Operators of a driverless vehicle see this plate first: it covers the top of the control console and frames its controls. The console top is 2 mm steel with a flat area of 153 × 416 mm. From its middle, x forward and y left, 22 mm controls stand at (−37, 150), (27, −176), (27, −140), (−43, −160), (33, 122) and (33, 170); their necks clamp up to 8 mm of sheet. A display centred at (8, −12) has a body 88 × 172 mm that drops through, and M4 screws on 102 × 186 mm. A handle takes M4 screws at (−64, 34) and (−64, −94). Hands and cleaning cloths are the only load. 100 a year.

Every control already passes through the console top and is tightened from below, so the plate needs no fasteners of its own: the controls clamp it.

It is a flat laser-cut sheet of aluminium 5052, 2 mm thick, powder-coated. With the console's 2 mm the stack is 4 mm, within the controls' reach. Where hands wear the coat through, aluminium doesn't leave red rust.

The outline is 148 × 400 mm with 12 mm corners. That stays 2.5 mm inside the flat area at front and back and 8 mm at the sides, so the plate never rides up on a bend.

Control holes are 22.3 mm, and M4 holes 4.5 mm. The display window is 90 × 174 mm, 1 mm clear of the body all round, and leaves a strip for the screws outside it.

The model, in CadQuery:

```python
"""Facia. The plate on the console; the controls clamp it down."""

import cadquery as cq

SIDES = (1, -1)  # left, right
CLEARANCE = {3: 3.4, 4: 4.5, 5: 5.5, 6: 6.6, 8: 9, 10: 11, 12: 13.5}  # ISO 273
SHEET = 2
TOWER_X = (755, 915)
FACIA = (148, 400)
DISPLAY, DISPLAY_XY, DISPLAY_HOLES = (116, 200, 8), (843, -12), (102, 186)
BUTTON_HOLE = 22.3
STOP_XY, KEY_XY, LAMP_XY, AERIAL_XY, BUTTON_XY = (798, 150), (862, -176), (862, -140), (792, -160), [(868, 122), (868, 170)]
PULL_XY, PULL_PITCH = (771, -30), 128


def corners(a, b, centre=(0, 0)):
    return [(centre[0] + i * a / 2, centre[1] + k * b / 2) for i in SIDES for k in SIDES]


def seen_from(place, points):
    return [(x - place[0], y - place[1]) for x, y in points]


CONSOLE_PLACE = (sum(TOWER_X) / 2, 0)
CONSOLE_BUTTONS = [STOP_XY, KEY_XY, LAMP_XY, AERIAL_XY, *BUTTON_XY]
DISPLAY_SCREWS = corners(*DISPLAY_HOLES, DISPLAY_XY)
PULL_SCREWS = [(PULL_XY[0], PULL_XY[1] + s * PULL_PITCH / 2) for s in SIDES]


def cut_control_holes(sheet):
    """Through a sheet that lies under z = 0, about the console's middle."""
    window = (
        cq.Workplane("XY")
        .pushPoints(seen_from(CONSOLE_PLACE, [DISPLAY_XY]))
        .rect(DISPLAY[0] - 26, DISPLAY[1] - 26)
        .extrude(-SHEET)
        .edges("|Z")
        .fillet(3)
    )
    return (
        sheet.faces(">Z")
        .workplane(origin=(0, 0, 0))
        .pushPoints(seen_from(CONSOLE_PLACE, DISPLAY_SCREWS + PULL_SCREWS))
        .hole(CLEARANCE[4])
        .pushPoints(seen_from(CONSOLE_PLACE, CONSOLE_BUTTONS))
        .hole(BUTTON_HOLE)
        .cut(window)
    )


part = cq.Workplane("XY").rect(*FACIA).extrude(-SHEET).edges("|Z").fillet(12)

result = cut_control_holes(part)
```
